A console arm swings about an upright spindle beside a machine bed. This part is the arm's root: it ties the spindle to the arm.

Datum: the spindle's axis, on top of the stop disc that lies under the part; x runs along the arm.

- Spindle: 35.86 mm across, reaching 70 mm above the datum. It must be held at two heights, well apart.
- Arm: square tube, 60 x 60 mm, from x = 75 outward, its centre 35 mm above the datum.
- Leads leave the spindle sideways, 35 mm up, and go on into the arm.
- A fixed plate stands 63 mm from the axis on the bed's side; the part must clear it through 90 degrees each way.
- Load: 250 N m of bending at the spindle.
- 150 a year.

A square tube does all of this with two cuts, one bore and a milled mouth. I choose 70 x 70 x 5 in S235. Its inside is 60 mm, which alone leaves the arm no play, while the arm may be rolled 0.6 mm oversize and the sleeve's own weld seam stands up inside. So the mouth is milled to 61 mm square, 50 mm deep, with 6 mm corners, which leaves walls of 4.5 mm, and the arm slides in. Its 1 mm of play over that depth lets it lean by 1.1 degrees, so a jig must hold it in line for welding. It runs from x = -35 to 125, which gives the arm 50 mm of overlap.

A 36 mm hole goes through the upper and lower walls. The spindle is welded into both, 65 mm apart between wall centres, so the bending moment passes as a pair of forces instead of through one weld. The hollow between them is the way for the leads.

The holes take most of the flanges there. What is left has a section modulus of 13,300 mm³, so 250 N m gives 19 MPa.

The tail's corners swing within 50 mm of the axis, 13 mm clear of the plate.

CAD program (CadQuery, mm):

```python
"""Arm sleeve. The origin is on the spindle's axis at the tube's middle height, 35 mm above the brief's datum."""

import cadquery as cq

SLEEVE = (70, 70, 5)
SPINDLE_D = 36
ROOT_X = (-SLEEVE[0] / 2, 125)
MOUTH, MOUTH_L, MOUTH_R = 61, 50, 6  # milled, so that the arm's 60 mm tube slides in


def oblong(w, h, radius, span):
    """A bar along x between two coordinates, with rounded long edges."""
    return (
        cq.Workplane("YZ", origin=(span[0], 0, 0))
        .rect(w, h)
        .extrude(span[1] - span[0])
        .edges("|X")
        .fillet(radius)
    )


def tube(size, span):
    """Hollow section with corners of twice its wall."""
    w, h, wall = size
    return oblong(w, h, 2 * wall, span).cut(oblong(w - 2 * wall, h - 2 * wall, wall, span))


sleeve = (
    tube(SLEEVE, ROOT_X)
    .cut(oblong(MOUTH, MOUTH, MOUTH_R, (ROOT_X[1] - MOUTH_L, ROOT_X[1])))
    .cut(cq.Workplane("XY").circle(SPINDLE_D / 2).extrude(SLEEVE[1] / 2, both=True))
)

result = sleeve
```
